This part holds the wearer's thigh stump and passes body weight into an above-knee leg. The inside follows a scan that comes with each order; 1,000 a year, no two alike. The brim runs from 316 mm high on the inner side to 399 mm on the outer.

Heights are from the top of the steel anchor plate below, on the leg's axis. The plate is 58 mm across, but from 18.8 mm ahead of the axis only a tongue 14 mm wide goes on. Its hub is 44 mm across and 3 mm high, with a 0.8 mm fillet round its foot. Three arms, 16 mm wide and 3 mm thick, stand at 120 degrees, one of them straight behind the axis, between radii of 22 and 25 mm, up to 38 mm. Casting resin will bury their upper ends. A separate floor, 78 mm across, closes the bowl between 44 and 48 mm. Its round skirt, 39 mm in mean diameter, reaches down inside the arms to 17 mm, stands on the neck there and keeps the resin out of the anchor's thread. An 18 mm suction valve goes through the inner wall at 110 mm, 10 mm ahead of the axis.

Load: 1,226 N down, plus twist and the leg's bending, which is 50 Nm at the knee. Expect sweat and rain.

Every socket differs, so a mould would serve once. I print it upright in PETG and lacquer it. The wall is 3 mm, three wide beads, and thickens to 4 mm at the rolled brim, which is open and needs stiffening.

The neck is solid and stands on the anchor's plate. About 710 mm² bear there, so 1,226 N give 1.7 MPa. A ledge, 17 mm high, surrounds the arms; they pass through slots with 0.15 mm for glue on each side. Weight and twist are therefore carried by form.

Bending presses hardest on the plate's tongue. I take the knee's full 50 Nm here. The plate can push on the neck but not pull, so the rear arm, 23.5 mm behind the axis, holds the back down. At worst the tongue alone bears, on the 76 mm² that its pinch slit leaves, 26 mm ahead of the axis. Moments about the rear arm give (50,000 + 1,226 x 23.5) / 49.5 = 1,590 N, or about 21 MPa with the weight included. PETG yields near 45 MPa. The pull at the back goes through the arms and the resin into the ledge; just above it, bending pulls on the printed layers with less than 3 MPa.

Above the ledge the neck opens to 56 mm across, a room where resin can grip the arms against pull. It then flares to a 78.3 mm seat for the floor.

The roof over the hub slopes at 45 degrees and each slot is spanned by a gable, so neither needs support inside the neck. The valve's hole is 18.3 mm, with the same room for glue.

CAD program (FreeCAD, mm):

```python
"""Socket. z = 0 is the top of the anchor's plate; the toes point to -x, the inner side to +y.

The constants for the heights of anchor, arms, ledge, resin room and floor count from the plate's underside, 7 mm lower.
"""

import math
import FreeCAD as App
import Part
from FreeCAD import Vector

SOCKET_WALL, BRIM_WALL = 3, 4  # the wall thickens into the bowl, and into a band that stiffens the brim
SOCKET_ROWS = [
    (0, -31, 33, -32, 32, 2), (7, -33, 34, -33, 33, 2), (15, -36, 35, -35, 35, 2), (22, -41, 35, -38, 37, 2),
    (31, -51, 36, -44, 41, 2), (39, -61, 40, -50, 47, 2), (47, -69, 45, -56, 52, 2), (56, -74, 49, -61, 56, 2),
    (68, -79, 54, -65, 59, 2.1), (82, -82, 59, -68, 61, 2.1), (98, -83, 63, -71, 62, 2.1), (128, -83, 71, -75, 63, 2.2),
    (176, -82, 82, -80, 64, 2.2), (226, -82, 91, -85, 65, 2.2), (268, -84, 100, -89, 66, 2.2), (302, -87, 108, -93, 68, 2.2),
    (332, -88, 114, -97, 70, 2.2), (360, -87, 117, -101, 72, 2.2), (400, -84, 118, -105, 74, 2.2),
]
SOCKET_BOWL = [(48, -41, 41, -41, 41, 2), (53, -53, 43, -48, 47, 2), (60, -64, 46, -55, 52, 2), (70, -73, 50, -61, 55, 2.1)]
SOCKET_BRIM = [  # angle from the back toward the inner side, height of the edge
    (-30, 322), (0, 320), (45, 317), (90, 314), (135, 325), (180, 339), (200, 346), (215, 357), (230, 377), (245, 393), (260, 397),
    (275, 392), (290, 373), (300, 353), (312, 334), (330, 322), (360, 320), (405, 317),
]
BOWL_LEVELS = (48, 51, 55, 60, 66, 74, 84, 96, 112, 132, 158, 186, 214, 242, 270, 298, 326)
SOCKET_LEVELS = (0, 5, 10, 15, 20, 25, 30, 36, 42, 48, 54, *BOWL_LEVELS[3:])
VALVE_D = 18
VALVE_AT = (-10, 62.8, 110)
BOND = 0.15  # glue line at printed faces
ANCHOR_PLATE = 7
ANCHOR_HUB_R, ANCHOR_HUB_TOP = 22, 10
ARM_WIDTH, ARM_THICKNESS, ARM_TOP, ARM_ANGLES = 16, 3, 45, (0, 120, 240)
LEDGE_BORE_R, LEDGE_TOP = 16, 24  # the socket's neck stands on the plate with this ledge, and the arms pass through it
RESIN_R, RESIN_FLARE = 28, 31
FLOOR_R, FLOOR_RIM, FLOOR_TOP = 39, 51, SOCKET_BOWL[0][0] + ANCHOR_PLATE
RESIN_WALL = [(RESIN_R, LEDGE_TOP), (RESIN_R, RESIN_FLARE), (FLOOR_R + BOND, FLOOR_RIM - BOND)]
UP = Vector(0, 0, 1)


def figure(corners):
    """A flat face through corners."""
    return Part.Face(Part.makePolygon([*corners, corners[0]]))


def flow(rows, at):
    """The rest of the row whose first number is at, on curves that pass through the rows and never overshoot them."""
    rates = [[(v - u) / (b[0] - a[0]) for u, v in zip(a, b)] for a, b in zip(rows, rows[1:])]
    slopes = [rates[0], *([2 * p * q / (p + q) if p * q > 0 else 0 for p, q in zip(a, b)] for a, b in zip(rates, rates[1:])), rates[-1]]
    k = min(sum(row[0] <= at for row in rows[1:]), len(rows) - 2)
    step = rows[k + 1][0] - rows[k][0]
    t = (at - rows[k][0]) / step
    return [
        (1 + 2 * t) * (1 - t) ** 2 * a + t * (1 - t) ** 2 * step * p + t * t * (3 - 2 * t) * b + t * t * (t - 1) * step * q
        for a, b, p, q in zip(rows[k], rows[k + 1], slopes[k], slopes[k + 1])
    ][1:]


def oval(angle, fullness):
    """A point of the unit oval: fullness 2 is a circle, 6 nearly a square."""
    c, s = math.cos(math.radians(angle)), math.sin(math.radians(angle))
    reach = (abs(c) ** fullness + abs(s) ** fullness) ** (-1 / fullness)
    return c * reach, s * reach


def between(low, high, unit):
    return (low + high) / 2 + (high - low) / 2 * unit


def spline(points, ways, step):
    """A cubic edge through points that lie step apart in parameter; ways are the derivatives at its two ends."""
    sweep = [(ways[0], 0)]
    for before, after in zip(points, points[2:]):
        way, share = sweep[-1]
        sweep.append((((after - before) * (3 / step) - way) / (4 - share), 1 / (4 - share)))
    slopes = [ways[1]]
    for way, share in reversed(sweep):
        slopes = [way - slopes[0] * share, *slopes]
    handles = [slope * (step / 3) for slope in slopes]
    last = len(points) - 1
    poles = [
        points[0], points[0] + handles[0],
        *((points[k] + handles[k]) * 2 - points[k + 1] + handles[k + 1] for k in range(1, last)),
        points[-1] - handles[-1], points[-1],
    ]
    curve = Part.BSplineCurve()
    curve.buildFromPolesMultsKnots(poles, [4, *[1] * (last - 1), 4], [step * k for k in range(last + 1)], False, 3)
    return curve.toShape()


def hoop(point_at, count=24):
    """A smooth closed wire through point_at(angle), in four quarters."""
    spot, quarters = lambda angle: point_at(angle % 360), []
    for start, pace in ((45, 1), (135, 2), (225, 1), (315, 2)):  # unlike paces keep a loft from choosing its own seams
        angles = [start + 360 * k / count for k in range(count // 4 + 1)]
        ways = [(spot(end + 1) - spot(end - 1)) / (2 * pace) for end in (start, start + 90)]
        quarters.append(spline([spot(angle) for angle in angles], ways, pace * 360 / count))
    return Part.Wire(quarters)


def level_point(rows, angle, z, inset=0):
    front, back, outer, inner, fullness = flow(rows, z)
    c, s = oval(angle, fullness)
    return Vector(between(front + inset, back - inset, c), between(outer + inset, inner - inset, s), z)


def socket_hoop(rows, level, inset=0):
    """A girth of the socket; toward the top it rises and falls with the brim."""
    follow = max(0, (level - 110) / (SOCKET_LEVELS[-1] - 110))
    return lambda angle: level_point(rows, angle, level + follow * (flow(SOCKET_BRIM, angle)[0] - SOCKET_LEVELS[-1]), inset)


def anchor_arms(room=0):
    """The three arms; with room, the slots that they pass through."""
    height, width = ARM_TOP - ANCHOR_PLATE, ARM_WIDTH + 2 * room
    base = Vector(0, 0, ANCHOR_PLATE)
    ring = Part.makeCylinder(ANCHOR_HUB_R + ARM_THICKNESS + room, height, base).cut(Part.makeCylinder(ANCHOR_HUB_R - room, height, base))
    ring.rotate(Vector(), UP, 180)  # the seam lies between two arms
    arm = ring.common(Part.makeBox(ANCHOR_HUB_R, width, height, Vector(ANCHOR_HUB_R / 2, -width / 2, ANCHOR_PLATE)))
    return [arm.rotated(Vector(), UP, angle) for angle in ARM_ANGLES]


lining = [*SOCKET_BOWL, *((z, a + SOCKET_WALL, b - SOCKET_WALL, c + SOCKET_WALL, d - SOCKET_WALL, n) for z, a, b, c, d, n in SOCKET_ROWS if z > 90)]
outside = [hoop(socket_hoop(SOCKET_ROWS, level), 36) for level in SOCKET_LEVELS]
outer, inner = socket_hoop(SOCKET_ROWS, SOCKET_LEVELS[-1]), socket_hoop(lining, SOCKET_LEVELS[-1], BRIM_WALL - SOCKET_WALL)
inside = [*(hoop(socket_hoop(lining, level), 36) for level in BOWL_LEVELS[:-1]), hoop(inner, 36)]
roll = [
    hoop(lambda a: outer(a) + (inner(a) - outer(a)) * ((1 - math.cos(t)) / 2) + Vector(0, 0, BRIM_WALL / 2 * math.sin(t)), 36)
    for t in (math.pi * k / 4 for k in (1, 2, 3))
]
skin = [face for hoops in (outside, [outside[-1], *roll, inside[-1]], inside) for face in Part.makeLoft(hoops, False, False, False, 8).Faces]
hub_r = ANCHOR_HUB_R + 1  # clear of the hub's fillet; the roof over the hub slopes, so that it prints
neck = [
    (0, ANCHOR_PLATE), (hub_r, ANCHOR_PLATE), (hub_r, ANCHOR_HUB_TOP), (LEDGE_BORE_R, ANCHOR_HUB_TOP + hub_r - LEDGE_BORE_R), (LEDGE_BORE_R, LEDGE_TOP),
    *RESIN_WALL, (FLOOR_R + BOND, FLOOR_TOP + 1), (0, FLOOR_TOP + 1),
]
half, eaves = ARM_WIDTH / 2 + BOND, ANCHOR_HUB_TOP - ANCHOR_PLATE + ARM_THICKNESS
gable = [(-half, 0), (half, 0), (half, eaves), (0, eaves + half), (-half, eaves)]

shell = Part.Compound([*skin, Part.Face(outside[0]), Part.Face(inside[0])])
shell.sewShape()
socket = Part.Solid(shell)
if not socket.isValid():
    socket.fix(1e-6, 1e-6, 1e-3)
socket = socket.cut(figure([Vector(r, 0, z - ANCHOR_PLATE) for r, z in neck]).revolve(Vector(), UP, 360))
for slot in anchor_arms(BOND):
    socket = socket.cut(slot.translated(Vector(0, 0, -ANCHOR_PLATE)))
roof = figure([Vector(ANCHOR_HUB_R, y, z) for y, z in gable]).extrude(Vector(-ANCHOR_HUB_R, 0, 0))
for angle in ARM_ANGLES:  # the ledge spans each slot on a gable
    socket = socket.cut(roof.rotated(Vector(), UP, angle))
valve = Part.makeCylinder(VALVE_D / 2 + BOND, 6 * SOCKET_WALL, Vector(*VALVE_AT) - Vector(0, 3 * SOCKET_WALL, 0), Vector(0, 1, 0))
socket = socket.cut(valve)

result = socket.removeSplitter()
Part.show(result)
```
